- Carries a vision camera beside an upright rail of a robot. The camera looks forward and 7 degrees up.
- Datum: a point on the centreline of the rail's outer face, which is 50.8 mm wide. The rail's wall is 1.6 mm.
- Usable rail holes, 5.2 mm: both 12.7 mm forward of the datum, one 12.85 mm above it and one 25.25 mm below.
- Camera: 80 mm wide, 49 mm high, 115 g, 8 W. Its middle is 69 mm out from the rail, level with the datum along the tilt.
- Two M4 screws enter its back, 65 and 95 mm out and 8 mm under its middle. They also hold a 98 mm aluminium disc, 6.35 mm thick, 130 g, behind the camera. The disc's middle is 87 mm out and 41 mm under the camera's middle.
- Knocks of 10 g. One a year.

The tilt is what makes this awkward in sheet metal, so I print it in PETG and build the 7 degrees into the rail holes. Everything else stays square to the camera.

A 50 x 68 mm flange lies on the rail. It is 4.75 mm thick, which with the rail's wall makes the 6.35 mm grip of a standard blind rivet. From its rear edge a 6 mm wall stands 120 mm out and takes the two M4 screws from behind.

A 10 g knock on 245 g is 24 N at about 75 mm, or 1.8 N m. The wall alone would bend at 4 to 5 MPa. A tapering 6 mm web along the top joins it to the flange and stops the camera from nodding fore and aft. The web's underside is 28 mm above the camera's middle, so it clears the case by 3.5 mm. The aluminium disc lies between the warm camera and the plastic, which PETG needs, since it softens early.

CAD program (CadQuery, mm):

```python
"""Camera bracket. Its flange lies on y = 0, on the rail."""

import cadquery as cq

GRID = 12.7  # hole pitch of all tubes
INCH = 2 * GRID
WIDE = 2 * INCH  # broad side of a tube
THICK_WALL, THIN_WALL = 3.175, 1.6
SHEET = 3.175
HOLE = 5.2
CLEAR = {3: 3.4, 4: 4.5, 5: HOLE, 6: 6.4}

FLOOR = INCH  # underside of the level tubes of the robot's base
DECK = FLOOR + WIDE
LIFT_X = 8 * GRID  # middle of the rails
FIXED_Y = 15 * GRID
LIFT_HALF = FIXED_Y + GRID
FIXED_Z, FIXED_LONG = DECK + INCH, 62.5 * GRID
FIXED_TOP = FIXED_Z + FIXED_LONG


def pair(z):
    """The two outer grid holes of a rail at this height."""
    return [(LIFT_X - GRID, z), (LIFT_X + GRID, z)]


PRINT_FLANGE = SHEET + THICK_WALL - THIN_WALL  # under a long rivet
CAMERA_TILT = 7
CAMERA_Z = 311
CAMERA_SCREWS = [(-95, -8), (-65, -8)]
CAMERA_RIVETS = [pair(FIXED_TOP - k * GRID)[1] for k in (45, 48)]
CAMERA_PLACE = cq.Location((LIFT_X, -LIFT_HALF, CAMERA_Z), (0, 1, 0), -CAMERA_TILT)
BRACKET_WALL = (-25, -19)

back, front = BRACKET_WALL

rivets = []
for x, z in CAMERA_RIVETS:
    q = (CAMERA_PLACE.inverse * cq.Location((x, -LIFT_HALF, z))).toTuple()[0]
    rivets.append((q[0], q[2]))

flange = (
    cq.Workplane("XZ")
    .rect(-2 * back, 68)
    .extrude(PRINT_FLANGE)
    .edges("|Y")
    .fillet(3)
    .pushPoints(rivets)
    .circle(HOLE / 2)
    .cutBlind(PRINT_FLANGE)
)

wall = (
    cq.Workplane("YZ", origin=(back, 0, 0))
    .moveTo(-60, 0)
    .rect(120, 68)
    .extrude(front - back)
    .edges("|X")
    .edges("<Y and <Z")
    .fillet(6)
    .pushPoints(CAMERA_SCREWS)
    .circle(CLEAR[4] / 2)
    .cutBlind(front - back)
)

gusset = (
    cq.Workplane("XY", origin=(0, 0, 28))
    .polyline([(back, 0), (back, -120), (front, -120), (-back - 3, -PRINT_FLANGE), (-back - 3, 0)])
    .close()
    .extrude(6)
)

result = flange.union(wall).union(gusset)
```
